- Job: pass a small child's press to a switch; a press anywhere on the face must work it.
- Datum: front face of the switch board, on the switch's axis. Distances run forward.
- Switch: plunger tip at 5.0, travel 0.25, force 2.5 N; it also returns the button.
- Opening in the chest: a rounded oval, 31.6 x 20.8 where its rear edge lies, at 4.3. Behind that edge the button may spread.
- Chest surface: at about 11.6 in the middle, 8.3 at 10 mm above it and 14.4 at 10 mm below. The button should follow it, slightly proud.
- Board: FR4, 48 x 12 x 1 mm, held by a screw 20.5 mm to each side. Flat and free between screw posts, whose inner edges lie at 18 mm to each side. It can take a hard push; the switch cannot.
- Indoor use, 200,000 a year.

A press on the edge is the hard case, because the cap then tilts about its far side and the middle moves only half as far. The stem wears a rubber tip, which stands 0.1 mm off the plunger and is squeezed by 0.14 mm under the click's 2.5 N, so a click needs 0.5 mm in the middle, or 1.0 mm at the edge. If tolerances close the gap, the tip can take up another 0.14 mm before the switch clicks by itself. Two pegs, 15.7 mm to each side, meet the board after 1.2 mm. On a stiff board the edge press therefore clicks first, and a hard push there then goes into the board.

But the board bends. With 41 mm between its screws and a modulus of about 20,000 N/mm², its middle gives 1 mm for 14 N if it hinges at the screws, or for 56 N if they clamp it. The click's 2.5 N can thus cost 0.18 mm in the middle, which asks about 0.3 mm more at the edge, where only 0.2 mm is in hand. A press beside a peg needs testing.

The tip is there for a hard push in the middle. A bare stem, 0.25 mm off the plunger, would bottom it after 0.5 mm, 0.7 mm before the pegs land, and the switch would have to bend the board by 0.8 to 1.1 mm to bring them down. That would put 15 to 45 N on it. The tip gives 1 mm for about 18 N. Gap and plunger use 0.35 mm of the pegs' 1.2 mm, and tip and board share the other 0.85 mm at 8 to 12 N, or some 15 N as the rubber stiffens. Then the pegs land, and the rest of the push goes into the board. The switch's data sheet must allow 20 N on the bottomed plunger, which is common for such switches.

The tip is a separate piece of silicone rubber, 70 Shore A, 4.4 mm across. Its end is 2.5 mm thick, and its hole, 2.4 mm wide and 2 mm deep, is pressed onto the 2.6 mm stem. With a modulus of about 5.5 N/mm² and some 8 mm² at work, 5.5 x 8 / 2.5 makes the 18 N/mm; samples need measuring. The plunger leaves it no room to come off.

The piece is an injection moulded ABS cap with walls of about 1.5 mm. Its face copies the chest and stands 0.6 mm proud. A 1.1 mm thick flange reaches 1.1 mm past the opening, so the button cannot come out forward; it is also where the gate mark hides. The sides clear the opening by 0.1 mm at the flange and more in front, yet a press on the lower edge may rub and needs testing. Three small pips mark the lower part.

CAD program (FreeCAD, mm):

```python
"""Chest button. Its stem wears a rubber tip, which stands clear of the switch and gives way under a hard push; two pegs land beside the board's screws to take a hard push, and are set back so that a press on its edge can click first.

The origin lies on the switch's axis, 13.2 mm behind the board's front face; -y is forward and z is up. BODY_ROWS, drum and on_chest count z from 21.3 mm lower.
"""

import math
import FreeCAD as App
import Part
from FreeCAD import Vector

RIB = 1.1
DRAFT = 0.6
RIGHT = Vector(1, 0, 0)
BACK = Vector(0, 1, 0)
SIDES = (1, -1)
CHEST_BOARD = (48, 12, 1)
CHEST_Y = -12.2
BODY_ROWS = ((-23, 32.5, 14.5, 31, 0.8, 3.5), (-20.5, 33, 18, 34.5, 0.8, 3.2), (-17, 33.3, 21.3, 37.5, 0.8, 2), (-12, 33.4, 24.6, 40.3, 0.8, 0.5),
             (-6, 33.5, 27, 42, 0.8, 0), (0, 33.5, 28.1, 43, 0.75, 0), (7, 33.5, 28.3, 43.3, 0.7, 0), (14, 33.4, 27, 43.3, 0.6, 0), (21, 32.8, 24.8, 43, 0.45, 0),
             (27, 31, 22.8, 42, 0.35, 0), (31.5, 29, 21.5, 40.8, 0.3, 0), (34.5, 27.8, 20.4, 39.5, 0.3, 0), (37, 26, 18.6, 37.5, 0.3, 0))
BODY_DRAFT = 1.1
BUTTON = ((0, -10.2), (5, -10.1), (9.5, -9.7), (12.8, -8.5), (14.7, -6.2), (15.4, -3.2), (15.6, 0), (15.4, 3.3), (14.6, 6.2), (12.6, 8.4), (9.3, 9.6), (5, 10.1), (0, 10.2))
BUTTON_Z, BUTTON_PROUD, PIP_PITCH, PIP_Z = 21.3, 0.6, 4.6, -6.3
BUTTON_STOP = -17.5
BUTTON_GAP = 0.1  # from the rubber tip to the plunger
BUTTON_OVERTRAVEL = 0.85  # shared by the tip's squeeze and the board's bend
TIP_T = 2.5  # the end of the rubber tip, between stem and plunger
TACT_HIGH = 5
TACT_TRAVEL = 0.25
BUTTON_TRAVEL = BUTTON_GAP + TACT_TRAVEL


def slope(angle):
    return math.tan(math.radians(angle))


def post(tip, way, long, d, draft=DRAFT):
    """A boss or a hole, d across at its tip, that widens along way."""
    return Part.makeCone(d / 2, d / 2 + long * slope(draft), long, tip, way)


def blade(tip, long, wide, high, draft=DRAFT):
    """A rib, wide x high at its tip, that widens forward."""
    grow = long * slope(draft)
    x, z = wide / 2, high / 2
    wedge = Part.makeWedge(-x - grow, -long, -z - grow, -z, -x, x + grow, 0, z + grow, z, x)
    return wedge.translated(tip)


def stations(half):
    """Points round a symmetric outline in the xz plane, each with its outward normal."""
    curve = Part.BSplineCurve()
    curve.interpolate(Points=[Vector(x, 0, z) for x, z in half], InitialTangent=RIGHT, FinalTangent=-RIGHT)
    edge = curve.toShape()
    right = []
    for k in range(25):
        u = edge.getParameterByLength(edge.Length * k / 24)
        right.append((edge.valueAt(u), BACK.cross(edge.tangentAt(u))))
    return right + [tuple(Vector(-v.x, 0, v.z) for v in station) for station in right[-2:0:-1]]


def loop(points):
    way = points[1] - points[-1]
    curve = Part.BSplineCurve()
    curve.interpolate(Points=[*points, points[0]], InitialTangent=way, FinalTangent=way, Parameters=[float(k) for k in range(len(points) + 1)])
    return Part.Wire([curve.toShape()])


def even(rows, count):
    """Rows at even steps, on curves through the given ones that never overshoot them."""
    steps = [math.hypot(b[0] - a[0], max(abs(v - u) for u, v in zip(a[1:], b[1:]))) for a, b in zip(rows, rows[1:])]
    rates = [[(v - u) / h for u, v in zip(a, b)] for a, b, h in zip(rows, rows[1:], steps)]
    slopes = [rates[0], *([2 * p * q / (p + q) if p * q > 0 else 0 for p, q in zip(a, b)] for a, b in zip(rates, rates[1:])), rates[-1]]
    out = []
    for i in range(count):
        s, k = i * sum(steps) / (count - 1), 0
        while k < len(steps) - 1 and s > steps[k]:
            s, k = s - steps[k], k + 1
        t, h = s / steps[k], steps[k]
        out.append([(1 + 2 * t) * (1 - t) ** 2 * a + t * (1 - t) ** 2 * h * p + t * t * (3 - 2 * t) * b + t * t * (t - 1) * h * q for a, b, p, q in zip(rows[k], rows[k + 1], slopes[k], slopes[k + 1])])
    return out


def outline(half, y, grow=0):
    return loop([point + normal * grow + BACK * y for point, normal in stations(half)])


def stack(half, *levels):
    """A solid through an outline that is grown by so much at each (y, grow)."""
    return Part.makeLoft([outline(half, y, grow) for y, grow in levels], True, True)


def quarter(z, half_wide, deep, fullness, hollow, side):
    lean = deep * slope(BODY_DRAFT)
    poles = [(half_wide, 0), (half_wide - lean * fullness, deep * fullness), (half_wide - lean, deep), (half_wide - lean, deep), (half_wide * fullness, deep - hollow), (0, deep - hollow)]
    curve = Part.BezierCurve()
    curve.setPoles([Vector(side * x, -y, z) for x, y in poles])
    return curve.toShape()


def drum(inset=0):
    """The front half of the body's skin, or what lies an inset under it, which runs out past the seam."""
    rows, sections = even(BODY_ROWS, 16), []
    for k, (z, half_wide, front, _, fullness, hollow) in enumerate(rows):
        before, after = rows[max(k - 1, 0)], rows[min(k + 1, len(rows) - 1)]
        across = [inset * math.hypot(1, (after[i] - before[i]) / (after[0] - before[0])) for i in (1, 2)]
        x = half_wide - across[0]
        shape = (front - across[1], fullness, hollow)
        closing = [(x, 0, z), (x, inset, z), (-x, inset, z), (-x, 0, z)] if inset else [(x, 0, z), (-x, 0, z)]
        lines = [Part.makeLine(Vector(*a), Vector(*b)) for a, b in zip(closing, closing[1:])]
        sections.append(Part.Wire([quarter(z, x, *shape, 1), quarter(z, x, *shape, -1), *lines]))
    return Part.makeLoft(sections, True, False, False, 8)


chest = drum()


def on_chest(x, z):
    """The y of the chest's point that is seen at x, z from the front."""
    sight = Part.makeLine(Vector(x, -60, z), Vector(x, -5, z))
    return min(v.Y for v in chest.common(sight).Vertexes)


here = Vector(0, -BUTTON_PROUD, -BUTTON_Z)
board_y = CHEST_Y - CHEST_BOARD[2]
stem_y, peg_y = board_y - TACT_HIGH - BUTTON_GAP - TIP_T, board_y - BUTTON_TRAVEL - BUTTON_OVERTRAVEL

room = stack(BUTTON, (-32, -1.6), (BUTTON_STOP + 2, -1.3))
room = room.common(drum(1.5).translated(here))
room = room.cut(post(Vector(0, stem_y, 0), -BACK, 10, 2.6, 1))

button = stack(BUTTON, (-32, -0.05), (BUTTON_STOP, 0.1))
button = button.common(chest.translated(here))
button = button.fuse(stack(BUTTON, (BUTTON_STOP, 1.3), (BUTTON_STOP + RIB, 1.35)))
button = button.cut(room)
button = button.fuse([blade(Vector(side * 15.7, peg_y, 0), 2.5, 1.4, 5) for side in SIDES])
for x in (-PIP_PITCH, 0.01, PIP_PITCH):
    y = on_chest(abs(x), BUTTON_Z + PIP_Z)
    button = button.fuse(Part.makeSphere(0.9, Vector(x, y - BUTTON_PROUD + 0.5, PIP_Z)))

result = button
Part.show(result)
```
